This housing holds the oil and rear bearings of the spur gears that drive a turbine's spear nut, and carries their motor. Measured forward from the yoke's face and up from the nut's axis, the yoke has a 190 mm spigot 4 mm long and four M12 at ±46, ±109 mm; bearings of 85, 52 and 68 mm start 14 mm deep on axes 0, 140 and 270 mm up, with a 65 × 8 mm seal behind the first; wheels 223 and 228 mm across turn on the lower two axes, 48 to 78 and 100 to 122 mm deep; and the motor's face (130 mm spigot, four M10 on 165 mm) lies 27 mm behind the yoke's, on the top axis. A cover closes the front 137 mm deep; spear thrust of 30 kN pulls it forward or presses the nut's bearing back, and 20 are made a year.

Three parallel shafts, oil and a 30 kN thrust ask for a stiff, closed box. I cast it in iron round a foam pattern, as 20 a year do not repay hard tooling, then stress-relieve it and machine joints and bores.

The walls are 10 mm and the back 14 mm. Ribs 14 mm high tie the bearing bosses together and stiffen the back against the thrust.

At the front a rim 20 mm thick reaches 31 mm inward, to hold eight M10 threads and two dowels. Its opening ends 93 mm below the nut's axis, while the lower wheel reaches 111 mm, so that wheel goes in 24 mm high and drops behind the rim. A 69 mm cut in the rim lets the 68 mm bearing through.

The level hole's lower edge is 44 mm up. The 228 mm wheel's lowest point is at 140 − 114 = 26 mm, so it dips 18 mm, and the upper two shafts' bearings stay above the oil. The threads of three cover screws and two yoke screws open into the room below that level, so these screws go in with sealant.

CAD program (build123d, mm):

```python
"""Gear case: z runs forward from the yoke's face, y up from the nut's axis."""

import math
from build123d import *

CUT = Mode.SUBTRACT


def sin(angle):
    return math.sin(math.radians(angle))


def cos(angle):
    return math.cos(math.radians(angle))


def on_circle(d, count, start=0, centre=(0, 0)):
    return [(centre[0] + d / 2 * cos(start + 360 * k / count), centre[1] + d / 2 * sin(start + 360 * k / count)) for k in range(count)]


def corners(x, y):
    return [(-x, -y), (x, -y), (x, y), (-x, y)]


SIDES = (-1, 1)
BLEND_R = 12
ROUND_R = 8
SMALL_BLEND_R = 6
EDGE_R = 5
YOKE_SPIGOT = 190
YOKE_BORE = 172
YOKE_RECESS, YOKE_RECESS_DEPTH = YOKE_BORE - 8, 5  # inside diameter and depth of the groove that takes the yoke's spigot
CASE_L = 137
CASE_WALL = 10
CASE_BACK = 14
CASE_RIM = 31
CASE_RIM_T = 20
CASE_W, CASE_TOP, CASE_BOTTOM, CASE_CROWN = 396, 332, -124, 135
LAY_V, MOTOR_V, MOTOR_PAD, MOTOR_RECESS, MOTOR_NECK_D, MOTOR_NECK_L = 140, 270, 27, 19, 100, 30
FILLER_AT = 70
FILLER_V = CASE_TOP + 5
FILLER_BOSS = [(0, CASE_TOP - 10), (36, CASE_TOP - 10), (27, FILLER_V), (0, FILLER_V)]
LID_SCREWS = [(0, 316), (0, -108)] + [(side * u, v) for side in SIDES for u, v in ((158, 256), (182, 104), (158, -48))]
LID_DOWELS, LID_DOWEL_D, LID_DOWEL_DEPTH = [(182, 160), (-182, 48)], 8, 13
CASE_SCREWS, CASE_BOSS_D, CASE_BOSS_H = corners(46, 109), 24, 30
THRUST_BOSS_D, LAY_BOSS_D, PINION_BOSS_D = 112, 76, 92
MOTOR_BOLTS, MOTOR_BOLT_DEPTH = on_circle(165, 4, 45), 21  # IEC 60072 flange FF165
MOTOR_FLANGE_D = 200
MOTOR_SPIGOT = 130
BALL = {"6008": (40, 68, 15), "6204": (20, 47, 14), "6205": (25, 52, 15), "6206": (30, 62, 16)}  # sealed on the gears' side and greased, as they run above the oil
TAPER = (45, 85, 20.75)
NUT_SEAL = (45, 65, 8)
REAR_SEAT = 14
THRUST_BOSS_H = 35
LAY_RELIEF = (44, 3)
CAGE_ROOM, PINION_SHOULDER_D, PINION_WAY = (75, 3), 62, 69  # abutments of the 30209 and the 6008, and the 6008's way past the rim
OIL_LEVEL = 50
METRIC = {4: (0.7, 4.5, 7, 2.8, 3.2, 7), 5: (0.8, 5.5, 8, 3.5, 4.7, 8.5), 6: (1, 6.6, 10, 4, 5.2, 10), 8: (1.25, 9, 13, 5.3, 6.8, 13), 10: (1.5, 11, 16, 6.4, 8.4, 16),
          12: (1.75, 13.5, 18, 7.5, 10.8, 18), 16: (2, 17.5, 24, 10, 14.8, 24), 20: (2.5, 22, 30, 12.5, 18, 30), 24: (3, 26, 36, 15, 21.5, 36)}
CENTRE = [(0, 0)]
SEAT_GRIP = 0.02


def top_plane(z=0, x=0):
    """A plane at the depth z, whose own z points up (the case's +y)."""
    return Plane((x, 0, z), x_dir=(1, 0, 0), z_dir=(0, 1, 0))


def turned(profile, at=Plane.XY, mode=Mode.ADD):
    """Revolves corners (radius, z) or (radius, z, fillet) about the plane's z."""
    with BuildSketch(Plane(at.origin, x_dir=at.x_dir, z_dir=-at.y_dir)) as half:
        add(outline(profile))
    revolve(half.sketch, Axis(at.origin, at.z_dir), mode=mode)


def outline(points):
    """A face with corners (x, y) or (x, y, fillet)."""
    with BuildSketch() as face:
        flat = [p[:2] for p in points]
        turning = sum(a[0] * b[1] - a[1] * b[0] for a, b in zip(flat, flat[1:] + flat[:1]))
        Polygon(*(flat if turning > 0 else flat[::-1]), align=None)
        for point in points:
            if len(point) == 3:
                fillet(face.vertices().sort_by_distance((*point[:2], 0))[0], point[2])
    return face.sketch


def plate(points, z0, z1, at=Plane.XY, mode=Mode.ADD):
    extrude(at.offset(z0) * outline(points), z1 - z0, dir=at.z_dir, mode=mode)


def block(x0, x1, y0, y1, z0, z1, at=Plane.XY, mode=Mode.ADD, r=0):
    plate([(x, y, r) if r else (x, y) for x, y in ((x0, y0), (x1, y0), (x1, y1), (x0, y1))], z0, z1, at, mode)


def boss(d, z0, z1, places=CENTRE, at=Plane.XY, mode=Mode.ADD):
    with BuildSketch(at.offset(z0)) as rounds:
        with Locations(*places):
            Circle(d / 2)
    extrude(rounds.sketch, z1 - z0, dir=at.z_dir, mode=mode)


def bore(d, z0, z1, places=CENTRE, at=Plane.XY):
    boss(d, z0, z1, places, at, CUT)


def tapped(m, face, depth, places=CENTRE, at=Plane.XY, pitch=None):
    """Threads from the face, along z by depth; the drill runs three pitches further."""
    pitch = pitch or METRIC[m][0]
    bore(m, face, face + depth, places, at)
    bore(m - pitch, face, face + depth + math.copysign(3 * pitch, depth), places, at)


def blend(casting, r=BLEND_R):
    """Fillets the seam that the last feature made."""
    fillet(casting.edges(Select.NEW), r)


def make_ring(inner, outer, width):
    with BuildPart() as ring:
        boss(outer, 0, width)
        bore(inner, 0, width)
    return ring.part


def case_outline(inset):
    low, high = CASE_BOTTOM + CASE_CROWN, CASE_TOP - CASE_CROWN
    with BuildSketch() as oval:
        with Locations((0, low), (0, high)):
            Ellipse(CASE_W / 2 - inset, CASE_CROWN - inset)
        with Locations((0, (low + high) / 2)):
            Rectangle(CASE_W - 2 * inset, high - low)
    return oval.sketch


def case_room():
    """The room of the gears, round the bosses of the screws and bearings and their ribs."""
    rib = CASE_WALL / 2
    with BuildPart() as room:
        extrude(Plane.XY.offset(CASE_BACK) * case_outline(CASE_WALL), CASE_L - CASE_BACK - CASE_RIM_T)
        fillet(room.edges().group_by(Axis.Z)[0], EDGE_R)
        extrude(Plane.XY.offset(CASE_BACK) * case_outline(CASE_RIM), CASE_L)
        bore(CASE_BOSS_D, 0, CASE_BOSS_H, CASE_SCREWS)
        bore(THRUST_BOSS_D, 0, THRUST_BOSS_H)
        bore(LAY_BOSS_D, 0, CASE_BOSS_H, [(0, LAY_V)])
        bore(PINION_BOSS_D, 0, CASE_BOSS_H, [(0, MOTOR_V)])
        block(-rib, rib, 0, MOTOR_V, 0, CASE_BOSS_H - 2, mode=CUT)
        block(-CASE_W / 2, CASE_W / 2, LAY_V - rib, LAY_V + rib, 0, CASE_BOSS_H - 2, mode=CUT)
    return room.part


def gear_case_casting():
    pad = MOTOR_FLANGE_D / 2
    with BuildPart() as case:
        extrude(case_outline(0), CASE_L)
        fillet(case.edges().group_by(Axis.Z)[0], SMALL_BLEND_R)
        turned([(0, -MOTOR_PAD), (pad, -MOTOR_PAD), (pad, CASE_WALL, EDGE_R), (MOTOR_NECK_D / 2, MOTOR_NECK_L), (0, MOTOR_NECK_L)], Plane((0, MOTOR_V, 0), x_dir=(0, -1, 0)))
        blend(case, ROUND_R)
        turned(FILLER_BOSS, top_plane(FILLER_AT))
        blend(case, SMALL_BLEND_R)
        add(case_room(), mode=CUT)
    return case.part


lay, motor = [(0, LAY_V)], [(0, MOTOR_V)]
with BuildPart() as case:
    add(gear_case_casting())
    bore(TAPER[1] - SEAT_GRIP, REAR_SEAT, THRUST_BOSS_H)
    bore(CAGE_ROOM[0], REAR_SEAT - CAGE_ROOM[1], REAR_SEAT)
    bore(NUT_SEAL[1], 0, REAR_SEAT)
    bore(BALL["6205"][1], REAR_SEAT, CASE_BOSS_H, lay)
    bore(LAY_RELIEF[0], REAR_SEAT - LAY_RELIEF[1], REAR_SEAT, lay)
    bore(BALL["6008"][1], REAR_SEAT, CASE_BOSS_H, motor)
    bore(PINION_SHOULDER_D, -MOTOR_PAD, REAR_SEAT, motor)
    bore(PINION_WAY, CASE_L - CASE_RIM_T, CASE_L, motor)
    bore(MOTOR_SPIGOT, -MOTOR_PAD, MOTOR_RECESS - MOTOR_PAD, motor)
    add(make_ring(YOKE_RECESS, YOKE_SPIGOT, YOKE_RECESS_DEPTH), mode=CUT)
    bore(12, 0, CASE_BOSS_H, CASE_SCREWS)
    tapped(10, -MOTOR_PAD, MOTOR_BOLT_DEPTH, [(u, MOTOR_V + v) for u, v in MOTOR_BOLTS])
    bore(10, CASE_L - CASE_RIM_T, CASE_L, LID_SCREWS)
    bore(LID_DOWEL_D, CASE_L - LID_DOWEL_DEPTH, CASE_L, LID_DOWELS)
    bore(24, CASE_TOP - 2 * CASE_WALL, FILLER_V, at=top_plane(FILLER_AT))
    bore(12, CASE_W / 2 - 2 * CASE_WALL, CASE_W / 2, [(OIL_LEVEL, FILLER_AT)], Plane.YZ)  # level plug
    bore(12, CASE_BOTTOM, CASE_BOTTOM + 2 * CASE_WALL, at=top_plane(FILLER_AT))  # drain plug

result = case.part
```
